At the end of each drone arm, one housing must hold the motor above and its speed controller below.

Datum: where the rotor's axis crosses the arm tube's axis. Sizes in mm.
- Arm tube: 28 in diameter, within 0.1. It ends 40 from the rotor's axis and may be held as far out as 80. A 3.1 hole in each side, 61 from the rotor's axis and 3 degrees above level, fixes the rotor's cant: one side is used on arms canted to the left, the other on those canted to the right. The same housing serves both.
- Motor: flat foot 66 across, 13 above the datum, with four M3 threads on a 30 circle. Its shaft, 8 in diameter, ends 1 below the foot. A 29 square, 1.5 thick plate under the housing's deck backs the screws. Three leads of 3.2 come down 23 from the axis, on the arm's side.
- Controller: disc 65 x 1.6, top face 8.5 below the datum, four 2.2 tapping screws on a radius of 29. It goes in from below. Its two supply leads of 3.2 and a signal lead of 2.5 run through the arm tube, and their plug, 13 x 8, must pass with them.
- A separate cover closes the housing 9.5 below the datum.
- Load: 50 N of thrust, 1.4 N m of torque.
- 1,800 a year, outdoors.

Motor, board and tube all need features in one piece, and 1,800 a year pays for a mould. Glass-filled nylon gives the stiffness.

The body is a cup 72 mm across, open below, so the board goes in where the core comes out. Walls are 2.0 to 2.5 mm and the deck 2.5 mm. The outside is widest at the tube's axis, where the mould parts. Four ribbed bosses hold the board and take its screws.

The neck is 33 mm across and grips 38 mm of tube. It is slit below, between lugs with two M2.5 screws, so it closes on any tube within tolerance. Thrust puts about 50 N x 59 mm = 3 N m into that grip. Friction alone shouldn't set the cant, so a 3.1 mm hole 61 mm out takes a rivet into the tube. It is drilled through both sides of the neck, and the hand of the cant decides which side gets the one rivet.

The deck has four screw holes, a central 16 mm eye and a slot for the three leads. Clamp and rivet holes are drilled after moulding, which saves slides.

CAD program (CadQuery, mm):

```python
"""Pod."""

import cadquery as cq

M25_CLEAR = 2.7
M3_CLEAR = 3.4
TUBE_D = 28
TUBE_PLAY = 0.2
LEAD_IN = 0.8
RIVET_HOLE = 3.1
POD_D = 72
POD_TOP = 13
POD_RIM = -9.5
POD_WALL = 2.2
NECK_D, NECK_MOUTH, NECK_FLOOR = 33, 78, 40
NECK_SCREWS, NECK_SCREW_Z, NECK_LUG_W = (-73, -63), -19.2, 11
NECK_RIVET_X = -61  # one rivet, on the side that the cant lifts, keeps the pod from turning on the tube
POD_SCREW_R, MOTOR_PCD, PHASE_X = 29, 30, -23
DECK_EYE = 16
ESC_T = 1.6
ESC_Z = -10.1


def panel(width, height, radius):
    """A rectangle with rounded corners."""
    return cq.Sketch().rect(width, height).vertices().fillet(radius)


def level(z):
    return cq.Workplane("XY", origin=(0, 0, z))


def lathe(points):
    """A solid of revolution about z, from (radius, z)."""
    return cq.Workplane("XZ").polyline(points).close().revolve(360, (0, 0), (0, 1))


def wedge(*sections):
    """A ruled solid between level rectangles, each given as (x0, x1, half width, z)."""
    wires = [
        cq.Wire.makePolygon(
            [cq.Vector(x0, -w, z), cq.Vector(x1, -w, z), cq.Vector(x1, w, z), cq.Vector(x0, w, z)],
            close=True,
        )
        for x0, x1, w, z in sections
    ]
    return cq.Workplane(obj=cq.Solid.makeLoft(wires, True))


def tube_seat():
    """The bore for the tube, with its lead-in."""
    r = (TUBE_D + TUBE_PLAY) / 2
    return (
        cq.Workplane("XY")
        .polyline([
            (-NECK_MOUTH, 0),
            (-NECK_MOUTH, r + LEAD_IN),
            (-NECK_MOUTH + LEAD_IN, r),
            (-NECK_FLOOR, r),
            (-NECK_FLOOR, 0),
        ])
        .close()
        .revolve(360, (0, 0), (1, 0))
    )


def pod_room():
    r = POD_D / 2 - POD_WALL
    room = lathe([(0, POD_RIM - 10), (r, POD_RIM - 10), (r, POD_RIM), (r - 0.6, POD_TOP - 2.5), (0, POD_TOP - 2.5)])
    return room.faces(">Z").edges().fillet(1)


def pod_bore():
    """The tube's seat, and the cable way beyond it."""
    cable_way = (
        cq.Workplane("YZ", origin=(-NECK_FLOOR, 0, 1))
        .placeSketch(panel(22, 15, 5))
        .extrude(10, taper=1)
    )
    return tube_seat().union(cable_way)


def make_pod():
    """A cup for the speed controller, open below, with a slit neck that clamps the tube."""
    r, lug = POD_D / 2, NECK_LUG_W / 2
    pod = lathe([(0, POD_RIM), (r - 0.2, POD_RIM), (r, 0), (r - 0.45, POD_TOP - 1.5), (r - 2, POD_TOP), (0, POD_TOP)])
    neck = (
        cq.Workplane("YZ", origin=(-NECK_MOUTH, 0, 0))
        .circle(NECK_D / 2)
        .extrude(NECK_MOUTH - NECK_FLOOR + 2.4)
    )
    root = (
        cq.Sketch()
        .circle(NECK_D / 2 - 0.6)
        .push([(0, (POD_TOP + POD_RIM - 1.5) / 2)])
        .rect(NECK_D, POD_TOP - POD_RIM - 1.5, mode="i")
    )
    pod = pod.union(neck).union(cq.Workplane("YZ", origin=(-NECK_FLOOR, 0, 0)).placeSketch(root).extrude(9))

    keel = NECK_SCREW_Z - 3.8
    pod = pod.union(wedge((-NECK_MOUTH, -44, lug + 0.1, -13), (-NECK_MOUTH + 0.2, -58, lug, keel)))
    pod = pod.cut(pod_bore())
    pod = pod.cut(wedge((-NECK_MOUTH - 1, -43, 0.6, -12), (-NECK_MOUTH - 1, -42.7, 0.8, keel)))  # slit
    pod = pod.cut(pod_room())

    board = ESC_Z + ESC_T
    ceiling = cq.Plane(origin=(0, 0, POD_TOP - 2.5), xDir=(1, 0, 0), normal=(0, 0, -1))
    posts = (
        cq.Workplane(ceiling)
        .polarArray(POD_SCREW_R, 45, 360, 4)
        .circle(5.6 / 2)
        .extrude(POD_TOP - 2.5 - board, taper=0.6)
    )
    ribs = (
        cq.Workplane(ceiling)
        .polarArray(POD_SCREW_R + 3.2, 45, 360, 4)
        .rect(4.6, 1.6)
        .extrude(POD_TOP - 3.5 - board, taper=0.6)
    )
    pod = pod.union(posts).union(ribs)

    pod = pod.cut(level(board).polarArray(POD_SCREW_R, 45, 360, 4).circle(1.9 / 2).extrude(7.5))
    pod = pod.cut(level(POD_TOP).polarArray(MOTOR_PCD / 2, 45, 360, 4).circle(M3_CLEAR / 2).extrude(-2.5))
    pod = pod.cut(level(POD_TOP).circle(DECK_EYE / 2).extrude(-2.5))
    pod = pod.cut(
        cq.Workplane("XY", origin=(PHASE_X, 0, POD_TOP - 2.5)).placeSketch(panel(6, 12, 2.9)).extrude(2.5)
    )

    screws = (
        cq.Workplane("XZ")
        .pushPoints([(x, NECK_SCREW_Z) for x in NECK_SCREWS])
        .circle(M25_CLEAR / 2)
        .extrude(NECK_LUG_W, both=True)
    )
    rivet = cq.Workplane("XZ").center(NECK_RIVET_X, 0).circle(RIVET_HOLE / 2).extrude(NECK_D, both=True)
    return pod.cut(screws).cut(rivet)


result = make_pod()
```
